The front of a machine bed is closed by a row of panels. This piece closes the narrow strip at the left end, from near the floor to over the front beam. Operators lean on its top edge while they load panels.

Datum: bed's left outer face, front plane, floor.
- Space along the bed: 0 to 183 mm, where the next panel begins.
- Supports behind the front: faces 2 mm back, with M6 threads 87 mm from the left, at heights 110 and 410 mm.
- The beam's top is at 680 mm, flat from 130 mm behind the front, with an M6 thread at 87 mm along and 145 mm back. A guide rail's seat begins 200 mm back.
- Leave at least 50 mm free above the floor.
- It must come off for access from the front. 60 a year.

One bent sheet covers front and top, so there is no joint where people lean. It is 2 mm DC01, laser-cut, bent once and painted. At 60 a year this needs no tooling of its own.

The sheet is 181 mm wide, which leaves a 2 mm gap to the next panel. The front runs from 60 to 682 mm above the floor. The top lies on the beam at 680 mm and reaches 160 mm back: past the screw at 145 mm, and 40 mm short of the rail seat.

The bend has an inside radius of 40 mm, so the edge under an operator's arm is round. The curve ends 42 mm behind the front, well before the beam's flat at 130 mm.

Three 6.6 mm holes take M6 screws, two in front and one on top. All are reached from outside.

The part in build123d (millimetres):

```python
"""Left post. x is measured from the middle of its width, so the bed's left outer face is at x = -90.5; y runs back from the front plane, and z up from the floor."""

import math
from build123d import *

X, Y, Z = Vector(1, 0, 0), Vector(0, 1, 0), Vector(0, 0, 1)
CUT = Mode.SUBTRACT


def spaced(count, pitch, middle=0):
    """Places at an even pitch about a middle."""
    return [middle + (k - (count - 1) / 2) * pitch for k in range(count)]


def grid(xs, ys, zs):
    return [(x, y, z) for x in xs for y in ys for z in zs]


SHEET = 2
CLEAR = {3: 3.4, 4: 4.5, 5: 5.5, 6: 6.6, 8: 9, 10: 11}
GROMMET = {"Large": 76, "Small": 22}  # their holes
HALF = 3600  # the beams are welded from two halves, as the saw takes 6000
FRONT_BEAM_TOP = 680
PANEL_BOTTOM, SLOT_Z, SLOT_X, POST_SEAM, PANEL_SEAM, FASCIA_SEAM = 60, (460, 572), (-2455, 3390), -3420, 121, 467
PANEL_SCREW_Z, FASCIA_SCREW_Y, FASCIA_BACK, FASCIA_R = (110, 410), 145, 160, 40
PANEL_HOLES = spaced(8, 490)
PANEL_SCREW_X = [side * HALF / 2 + x for side in (-1, 1) for x in PANEL_HOLES]
SIDE_STOP_X = 2130
VALVES_Y = 88


def rods(d, points, way, length, mode=Mode.ADD):
    """Round bodies that start at the points and run along way."""
    with Locations(*[Plane(p, z_dir=way) for p in points]):
        Cylinder(d / 2, length, align=(Align.CENTER, Align.CENTER, Align.MIN), mode=mode)


def holes(d, points, way, depth):
    rods(d, points, way, depth, CUT)


def folded(line, radius=SHEET):
    """Section of a bent sheet: line is one face, and the metal lies to its left; radius is the inside one."""
    near = [Vector(*p) for p in line]
    ways = [(b - a).normalized() for a, b in zip(near, near[1:])]
    lefts = [Z.cross(w) for w in (ways[0], *ways, ways[-1])]
    far = [p + (a + b) * SHEET / (1 + a.dot(b)) for p, a, b in zip(near, lefts, lefts[1:])]
    with BuildSketch() as face:
        Polygon(*[(p.X, p.Y) for p in near + far[::-1]], align=None)
        for k in range(1, len(near) - 1):
            outer, inner = (near[k], far[k]) if ways[k - 1].cross(ways[k]).Z > 0 else (far[k], near[k])
            fillet(face.vertices().sort_by_distance(outer)[0], radius + SHEET)
            fillet(face.vertices().sort_by_distance(inner)[0], radius)
    return face.sketch


def along(axis, sketch, limits, mode=Mode.ADD):
    """Extrudes a sketch between limits on an axis; it is drawn in (y, z), (x, z) or (x, y)."""
    plane = Plane.YZ if axis == X else Plane.XZ if axis == Y else Plane.XY
    extrude(Pos(axis * min(limits)) * (plane * sketch), amount=abs(limits[1] - limits[0]), dir=axis, mode=mode)


def front_sheet(xs, low, top):
    """A sheet of the bed's front between two places; low: it comes down to the floor gap; top: it folds over the beam."""
    half, roof = (xs[1] - xs[0] - 2) / 2, FRONT_BEAM_TOP + SHEET
    line = [(0, PANEL_BOTTOM if low else SLOT_Z[1]), *([(0, roof), (FASCIA_BACK, roof)] if top else [(0, SLOT_Z[0]), (20, SLOT_Z[0])])]
    screws = [x - sum(xs) / 2 for x in PANEL_SCREW_X if xs[0] < x < xs[1]]
    with BuildPart() as sheet:
        along(X, folded(line[::-1], FASCIA_R if top else SHEET), (-half, half))
        if low:
            holes(CLEAR[6], grid(screws, [0], PANEL_SCREW_Z), Y, SHEET)
        if top:
            holes(CLEAR[6], grid(screws, [FASCIA_SCREW_Y], [roof]), -Z, SHEET)
        if not low:
            holes(GROMMET["Small"], [(math.copysign(SIDE_STOP_X, sum(xs)) - sum(xs) / 2, VALVES_Y, roof)], -Z, SHEET)
    return sheet.part


FRONT_SHEETS = {"Left post": ((-HALF - 3, POST_SEAM), True, True), "Left panel": ((POST_SEAM, SLOT_X[0]), True, True), "Right post": ((SLOT_X[1], HALF + 3), True, True),
                "Middle panel": ((SLOT_X[0], PANEL_SEAM), True, False), "Right panel": ((PANEL_SEAM, SLOT_X[1]), True, False),
                "Left fascia": ((SLOT_X[0], FASCIA_SEAM), False, True), "Right fascia": ((FASCIA_SEAM, SLOT_X[1]), False, True)}

result = front_sheet(*FRONT_SHEETS['Left post'])
```
